Needed: 480 shafts a year for a drone's outrunner motor. The shaft centres the rotor bell and the propeller, and holds them down against thrust. Heights are from the motor's seat, upward, in mm.
- Two bearings, 8 bore and 5 wide, start at -1.5 and 12. Their outer rings are bonded in, so the shaft must slide through by hand.
- A wave washer on the upper bearing is 0.5 high when fitted and pushes up with 15 N.
- Under the lower bearing come a 0.5 washer and a 0.7 clip for a 6 mm groove.
- The bell's bore is 6 H7, from 19 to 27.5, and must stay tight at 70 °C. Its mouth is countersunk, from 8 wide at 19 to 6 at 19.6. Two grub screws meet the shaft at 24.6.
- The propeller's bore is 4, from 27.5 to 34.5. It is screwed to the bell.
- Thrust is 34 N upward. Drive torque passes from bell to propeller directly.
- Nothing below -5. Salt spray.

With no drive torque to carry, fits and wear decide this shaft, not strength. Thrust and preload make 49 N, which is under 2 MPa in the 6 mm clip groove. It is turned in 420 stainless steel with grinding stock, hardened to 50 HRC and ground on its seats. Salt spray pits bare 420, so the shaft is passivated after grinding, and its journal and both ends are greased at assembly and at each service.

The journal is 7.99 mm, so it slides through both bearings. A 10.4 mm collar at 17.5 bears on the wave washer, and its top at 19 is the bell's stop.

Above it the neck is 6.035 mm for a press fit. Over a 50 K rise the aluminium bell grows about 0.004 mm more than the steel, which leaves the joint tight. The neck's foot widens in a short cone, so there is no sharp corner at the collar.

The top steps down to 3.96 mm to centre the propeller. It ends at 33, below the hub's upper face, so that a cap can lie flat on it.

The model, in CadQuery:

```python
"""Motor shaft. Passivate after grinding; grease the journal and both ends at assembly and at each service."""

import cadquery as cq

PILOT_H = 1.5
SHAFT_D = 8
TOWER_TOP = 17
BELL_UNDER = 19
BELL_TOP = 27.5
NECK_D = 6
PROP_BORE = 4
WASHER_T = 0.5
CLIP_T = 0.7
CLIP_GROOVE = 6
WAVE_T = 0.5
CLIP_Z, COLLAR_Z = -PILOT_H - WASHER_T - CLIP_T, TOWER_TOP + WAVE_T
SHAFT_END, SHAFT_TOP, COLLAR_D, NECK_ROOT = -4.3, 33, 10.4, 0.5
PRESS = 0.035
JOURNAL_R = SHAFT_D / 2 - 0.005
SHAFT_OUT = [(3.6, SHAFT_END), (JOURNAL_R, SHAFT_END + 0.4), (JOURNAL_R, CLIP_Z), (CLIP_GROOVE / 2, CLIP_Z), (CLIP_GROOVE / 2, CLIP_Z + CLIP_T + 0.05), (JOURNAL_R, CLIP_Z + CLIP_T + 0.05),
             (JOURNAL_R, COLLAR_Z), (COLLAR_D / 2, COLLAR_Z), (COLLAR_D / 2, BELL_UNDER), (NECK_D / 2 + NECK_ROOT, BELL_UNDER), ((NECK_D + PRESS) / 2, BELL_UNDER + NECK_ROOT),
             ((NECK_D + PRESS) / 2, BELL_TOP - 0.9), (2.6, BELL_TOP - 0.5),
             (PROP_BORE / 2 - 0.02, BELL_TOP - 0.5), (PROP_BORE / 2 - 0.02, SHAFT_TOP - 0.4), (1.6, SHAFT_TOP)]

result = (
    cq.Workplane("XZ")
    .polyline(SHAFT_OUT + [(0, SHAFT_TOP), (0, SHAFT_END)])
    .close()
    .revolve(360, (0, 0, 0), (0, 1, 0))
)
```
